A drone's water tank drains through a 20 mm outlet with a raised crest, 22 mm across. I need the disc that closes it; five a year.

Datum: the outlet's axis at the disc's underside, z up. A sponge pad, 27 mm across, is glued to that underside and seals on the crest.

A flat rod, 7 mm wide along x and 2 mm thick, lifts the disc by 9.5 mm. Its end is at z = 2.5, and it has a 3.4 mm hole along y at z = 7.5 for an M3 x 12 screw with a locknut 4 mm high. A coil spring, 10 mm outside and 8.6 inside, surrounds the rod and pushes down on the disc at z = 15, with 5.2 N shut and 8.3 N open. The disc lives in fresh water, and must come off the rod for a new pad.

The disc has to spread the spring's push over the pad and hold the rod square. I print it in PA12, which stands fresh water and gives plate, hub and slot in one piece.

The plate is 27 mm across, to back the whole pad, and 2.5 mm thick, so the rod's end rests on it. The hub is 11 x 7 mm and rises to z = 15. Its slot, 7.3 x 2.3 mm, gives the rod 0.3 mm of play and grips it over 12.5 mm of height, which keeps the disc from tilting. A 0.5 mm chamfer leads the rod in.

Across its 7 mm side the hub is narrower than the spring, so it ends in a round rim, 13 mm across and 2 mm thick, as the spring's seat. The cross hole is 3.4 mm. The hub is 7 mm thick there, so the 12 mm screw still fills its 4 mm locknut.

The part in FreeCAD (millimetres):

```python
"""Valve disc. The rod stands in its slotted hub, on whose rim the spring bears."""

import FreeCAD as App
import Part
from FreeCAD import Vector

CLEAR_M3 = 3.4
LEAD_IN = 0.5
SLIP = 0.3  # the rod's whole play in the printed slot, in width and in thickness
DISC_D = 27
DISC_T = 2.5
DISC_HUB = (11, 7, 15)
ROD_W = 7
ROD_T = 2
ROD_EYE = 7.5


def centred_box(length, width, height, z):
    return Part.makeBox(length, width, height, Vector(-length / 2, -width / 2, z))


disc = Part.makeCylinder(DISC_D / 2, DISC_T)
hub = centred_box(*DISC_HUB, 0)
rim = Part.makeCylinder(DISC_HUB[0] / 2 + 1, 2, Vector(0, 0, DISC_HUB[2] - 2))
slot = centred_box(ROD_W + SLIP, ROD_T + SLIP, DISC_HUB[2] - DISC_T, DISC_T)
part = disc.multiFuse([hub, rim]).removeSplitter().cut(slot).removeSplitter()

# lead-in around the mouth of the slot
mouth = [
    e
    for e in part.Edges
    if e.BoundBox.ZMin > DISC_HUB[2] - 0.01
    and abs(e.CenterOfMass.x) < ROD_W / 2 + SLIP
    and abs(e.CenterOfMass.y) < ROD_T / 2 + SLIP
]
part = part.makeChamfer(LEAD_IN, mouth)

eye = Part.makeCylinder(CLEAR_M3 / 2, DISC_D, Vector(0, -DISC_D / 2, ROD_EYE), Vector(0, 1, 0))
result = part.cut(eye).removeSplitter()
Part.show(result)
```
